A hollow rubber bumper has to be held round the front of a serving robot's base, and removed without tools. The shell there is a 3 mm plastic wall of 238 mm outer radius, with a flat about 70 mm wide in front; M3 screws come through it from inside, 42 mm above the floor, at ±14, ±46 and ±78 degrees from the front, and a lead of two 1.4 mm wires at 67 degrees left. The part also carries a self-adhesive switch strip, 9 mm high, on its outer face and backs it against pushes of up to 180 N; end caps limit it to ±84 degrees. Yearly need: 2,000.

The bumper must hook on and the switch needs a firm flat back, and a T section gives both. Its stem is 7 mm high and stands the flange 3 mm off the shell. The flange is 12 mm high, so 2.5 mm overhang above and below for the rubber's lips to grip. Its outer edges are bevelled, which lets the lips slide over and leaves a 10 mm face for the 9 mm strip.

The section is the same all along, so I extrude it in 6063-T6 and roll it to the shell's 238 mm radius, over ±83 degrees. Milling the arc from plate would waste most of the metal.

Stem and flange together are 5.5 mm thick. That is enough to tap M3 straight through, so no nuts are needed. The rail lies against the wall on both sides of the flat, which it bridges, and so spreads a push. One 4 mm hole passes the lead, and anodising protects the surface.

CAD program (CadQuery, mm):

```python
"""Bumper rail."""

import math
import cadquery as cq

DRAFT = math.tan(math.radians(0.6))
PASS_D = 4
BASE_R = 240
RING_Z = 233
BUMPER_Z = 42
BUMPER_ANGLE = 84
RAIL_STEM = (3, 7)
RAIL_FLANGE = (2.5, 12)
RAIL_SCREW_ANGLES = (-78, -46, -14, 14, 46, 78)
BUMPER_LEAD_ANGLE = 67


def sin(degrees):
    return math.sin(math.radians(degrees))


def cos(degrees):
    return math.cos(math.radians(degrees))


def around(radius, angle):
    """A point in plan, at an angle from straight ahead toward the robot's left."""
    return radius * sin(angle), -radius * cos(angle)


def base_r(z):
    return BASE_R - (RING_Z - z) * DRAFT  # the drum leans by its draft


def on_bumper(angle):
    return cq.Plane(origin=(*around(base_r(BUMPER_Z), angle), BUMPER_Z), xDir=(0, 0, 1), normal=(*around(1, angle), 0))


BUMPER_LEAD = on_bumper(BUMPER_LEAD_ANGLE)  # the hole for the switch's lead
RAIL_R, RAIL_T, RAIL_ANGLE = base_r(BUMPER_Z), RAIL_STEM[0] + RAIL_FLANGE[0], BUMPER_ANGLE - 1


def rail_section():
    """A T: outward from the skirt, and up from the bumper's middle."""
    half = [(0, -RAIL_STEM[1] / 2), (RAIL_STEM[0], -RAIL_STEM[1] / 2), (RAIL_STEM[0], -RAIL_FLANGE[1] / 2), (RAIL_T, -RAIL_FLANGE[1] / 2 + 1)]
    return half + [(out, -up) for out, up in half[::-1]]


rail = (
    cq.Workplane("XZ")
    .polyline([(RAIL_R + out, BUMPER_Z + up) for out, up in rail_section()])
    .close()
    .revolve(2 * RAIL_ANGLE, (0, 0, 0), (0, 1, 0))
    .rotate((0, 0, 0), (0, 0, 1), -RAIL_ANGLE - 90)
)

for at, d in [(BUMPER_LEAD, PASS_D), *((on_bumper(angle), 3) for angle in RAIL_SCREW_ANGLES)]:
    rail = rail.cut(cq.Workplane(at).workplane(offset=-1).circle(d / 2).extrude(RAIL_T + 2))

result = rail
```
